- Closes the front of a greased gear case on a robot's elbow and carries the shaft seal. 400 a year.
- Datum: the hollow output shaft's axis and the case's joint face; x sideways, y up.
- Case outline: arcs R81 at (0, 0), R18 at (−75, 23), R40 at (−53, −101) and R59 at (52.2, −102.5), joined by tangents.
- Fourteen holes are spaced evenly on a line 4 inside that edge. Every seventh takes a 4 mm dowel that stands out of the case; the others are M4.
- The shaft is 80 in diameter and takes a lip seal 80 × 100 × 10, which must be concentric with it.
- The gears end 2 behind the joint face.
- A turning face passes 16 in front of the joint face.

The gears stop short of the joint, so the cover's inside can be flat, and the whole piece can be milled from 6061 plate: the joint face first, then everything else in one set-up on it. Seal seat and dowel holes then share one holding, which keeps the seal true to the shaft.

The plate is 8 thick and overhangs the case by 1 all round, which hides the casting's uneven edge. A 10 mm seal doesn't fit in 8, so a boss of 116 diameter rises to 15. That leaves 1 to the turning face. The seal's seat is 100 in diameter and 10.5 deep. Behind it a shoulder 4.5 thick, bored to 86, stops the seal and clears the shaft by 3.

The dowel holes are reamed to 4.05 to slide over the pins, and the twelve screw holes are 4.5. Outer edges are broken 0.4, and the cover is painted with its seats masked.

CAD program (FreeCAD, mm):

```python
"""J4 cover. J4 is the hollow output shaft's axis, at (0, 205) here: the origin lies at the height of the elbow's own axis, J3. z = 0 is the joint face, and z runs out of the case."""

import math
import FreeCAD as App
import Part
from FreeCAD import Vector

ELBOW_Z = 205  # J3 to J4
CLEAR = {3: 3.4, 4: 4.5, 5: 5.5, 6: 6.6, 8: 9, 10: 11, 12: 13.5, 14: 15.5, 16: 18, 20: 22}
LEAD = 0.6  # lead-in chamfer of seats and spigots
DOWEL_FREE = 0.05
EDGE_BREAK = 0.4


def polar(r, degrees, centre=(0, 0)):
    return centre[0] + r * math.cos(math.radians(degrees)), centre[1] + r * math.sin(math.radians(degrees))


def belted(*circles):
    """The wire of a string drawn anticlockwise round circles (x, y, r)."""
    runs = []
    for (x0, y0, r0), (x1, y1, r1) in zip(circles, circles[1:] + circles[:1]):
        side = math.degrees(math.atan2(y1 - y0, x1 - x0) - math.acos((r0 - r1) / math.hypot(x1 - x0, y1 - y0)))
        runs.append((side, Vector(*polar(r0, side, (x0, y0)), 0), Vector(*polar(r1, side, (x1, y1)), 0)))
    edges = []
    for (x, y, r), (came, _, start), (goes, end, far) in zip(circles, runs[-1:] + runs[:-1], runs):
        sweep = (goes - came) % 360
        middle = Vector(*polar(r, came + sweep / 2, (x, y)), 0)
        edges.append(Part.Arc(start, middle, end).toShape())
        edges.append(Part.LineSegment(end, far).toShape())
    return Part.Wire(edges)


def position_at(wire, fraction):
    """The point at a fraction of the length of a wire of lines and arcs."""
    left = fraction * wire.Length
    for edge in wire.OrderedEdges:
        if left <= edge.Length:
            first, last = edge.ParameterRange
            return edge.valueAt(first + (last - first) * left / edge.Length)
        left -= edge.Length
    return wire.OrderedVertexes[0].Point


def disc(d, z0, z1, at=(0, 0)):
    return Part.makeCylinder(d / 2, z1 - z0, Vector(at[0], at[1], z0))


J3_CASE_Y = -95
J4_MODULE, J4_PINION, J4_WHEEL = 2, 47, 68
LOBE_ANGLE = -63  # of the pinion from J4, seen from the front
LOBE = polar(J4_MODULE * (J4_PINION + J4_WHEEL) / 2, LOBE_ANGLE, (0, ELBOW_Z))
CASE_R, LOBE_R, CASE_WALL = 81, 59, 8
CASE_COVER_T = 8
J4_SEAL = (80, 100, 10)  # one at each end of the gear case


def gear_case_outline(inset=0):
    """The gear case seen from the front: barrel, lobe, and the flat side that the neck joins."""
    side = J3_CASE_Y + 20
    return belted((*LOBE, LOBE_R - inset), (0, ELBOW_Z, CASE_R - inset), (side, 228, 18 - inset), (side + 22, 104, 40 - inset))


rim = gear_case_outline(CASE_WALL / 2)
CASE_RIM = [position_at(rim, k / 14) for k in range(14)]
J4_COVER_SCREWS, J4_COVER_DOWELS = [at for k, at in enumerate(CASE_RIM) if k % 7], CASE_RIM[::7]
COVER_BOSS_D, COVER_BOSS_H = 116, 15

cover = Part.Face(gear_case_outline(-1)).extrude(Vector(0, 0, CASE_COVER_T))
cover = cover.makeChamfer(EDGE_BREAK, [e for e in cover.Edges if e.BoundBox.ZLength < 0.01])

boss = disc(COVER_BOSS_D, CASE_COVER_T, COVER_BOSS_H, at=(0, ELBOW_Z))
boss = boss.makeChamfer(EDGE_BREAK, [e for e in boss.Edges if e.CenterOfMass.z > COVER_BOSS_H - 0.01])
cover = cover.fuse(boss).removeSplitter()

# seal seat with its lead-in, and the bore below it
seat_z = COVER_BOSS_H - J4_SEAL[2] - 0.5
seat_r = J4_SEAL[1] / 2
cover = cover.cut(disc(J4_SEAL[1], seat_z, COVER_BOSS_H, at=(0, ELBOW_Z)))
cover = cover.cut(Part.makeCone(seat_r, seat_r + LEAD, LEAD, Vector(0, ELBOW_Z, COVER_BOSS_H - LEAD)))
cover = cover.cut(disc(86, 0, seat_z, at=(0, ELBOW_Z)))

# screw and dowel holes
holes = [disc(CLEAR[4], 0, CASE_COVER_T, at) for at in J4_COVER_SCREWS]
holes += [disc(4 + DOWEL_FREE, 0, CASE_COVER_T, at) for at in J4_COVER_DOWELS]
cover = cover.cut(Part.makeCompound(holes))

result = cover
Part.show(result)
```
